A strain wave gear tilts a robot's wrist. This part joins its output cup to the wrist body and clamps the inner ring of the joint's bearing. Peak torque is 137 N m.

Along the bend axis, from the floor of the wrist's seat:
- Wrist seat: bore 40 H7, 3 mm deep; eight M6 threads, right through the 10 mm wall under it, on a 30 mm circle.
- 3 to 6: a spacer of 40 mm bore. 6 to 16: the bearing, 40 mm bore; its inner ring's face reaches to 48 mm diameter.
- 16 to 16.5: a graded shim that sets the clamping.
- 20: the cup's face. The cup has a 20 mm bore, is 5.3 mm thick there, and has eight 6.6 mm holes on the same circle.
- 19 to 24: a 16 mm pilot bearing on the input shaft, free to slide.
- A fixed ring of 58 mm bore surrounds the space beyond the shim.

1,500 a year.

Everything here shares one axis, so a single turned piece can centre it all. Its 40 mm barrel fits the wrist seat and carries spacer and bearing. A 48 mm shoulder presses through the shim on the inner ring only, and clears the fixed ring by 5 mm. A 20 mm spigot, 4 mm long, centres the cup.

Eight through holes of 6.6 mm let the same screws clamp cup, hub and wrist. With 12 kN left for the joint at each, friction holds 8 × 12,000 × 0.12 × 0.015 = 173 N m, above the 137 N m peak. No pins are needed.

The pilot bearing sits in a bore of 16.01 mm, which ends 0.8 mm behind it, so it can float as the shaft warms. A 12 mm hole runs on through the hub.

42CrMo4 bears the screw pressure. The two bearing seats are ground after turning. A grinding wheel can't leave a sharp corner where the barrel meets the 48 mm shoulder: the shim, with only 0.1 mm of play on a plain barrel, would ride on the fillet. So the barrel has a relief groove at the shoulder, 1.5 mm wide and 0.3 mm deep; 9 mm of the bearing's seat remain. The shim can drop 0.35 mm off centre into this groove, so the relief also reaches 0.2 mm into the shoulder's face, with a corner radius of 0.2 mm at most. Its fillet then lies behind the face, and the shim lies flat.

CAD program (CadQuery, mm):

```python
"""Bend hub. z runs along the bend axis, away from the wrist; the floor of the wrist's seat is at z = 35."""

import cadquery as cq

CLEAR = {3: 3.4, 4: 4.5, 5: 5.5, 6: 6.6, 8: 9, 10: 11, 12: 13.5, 16: 18}  # ISO 273
LEAD_IN = 0.5
TIGHT = 0.01
SHIM = 0.5  # picked at assembly from 0.2 to 0.8, in steps of 0.02
BEND_BEARING = 41
FLEX_FACE = 55
FLEX_CIRCLE = 30
BEND_SHIMS = BEND_BEARING + 10
SHOULDER = BEND_SHIMS + SHIM
SEAT = (16 + TIGHT) / 2  # the pilot bearing floats in it

# Half section (radius, z), with a lead-in on each edge that stands out
outside = [
    (20 - LEAD_IN, 35),
    (20, 35 + LEAD_IN),
    (20, SHOULDER),
    (24 - LEAD_IN, SHOULDER),
    (24, SHOULDER + LEAD_IN),
    (24, FLEX_FACE - LEAD_IN),
    (24 - LEAD_IN, FLEX_FACE),
    (10, FLEX_FACE),
    (10, 59 - LEAD_IN),
    (10 - LEAD_IN, 59),
]
inside = [
    (6 + LEAD_IN, 35),
    (6, 35 + LEAD_IN),
    (6, 53.2 - LEAD_IN),
    (6 + LEAD_IN, 53.2),
    (SEAT, 53.2),
    (SEAT, 59 - LEAD_IN),
    (SEAT + LEAD_IN, 59),
]
hub = (
    cq.Workplane("XZ")
    .polyline(outside + inside[::-1])
    .close()
    .revolve(360, (0, 0, 0), (0, 1, 0))
)

# For the grinding wheel: 1.5 wide and 0.3 deep in the barrel, and 0.2 into the shoulder's face; corner radius 0.2 at most
relief = (
    cq.Workplane("XY", origin=(0, 0, SHOULDER - 1.5))
    .circle(40.6 / 2)
    .circle(39.4 / 2)
    .extrude(1.7)
)
hub = hub.cut(relief)

screws = (
    cq.Workplane("XY", origin=(0, 0, 34))
    .polarArray(FLEX_CIRCLE / 2, 22.5, 360, 8)
    .circle(CLEAR[6] / 2)
    .extrude(22)
)
hub = hub.cut(screws)

result = hub
```
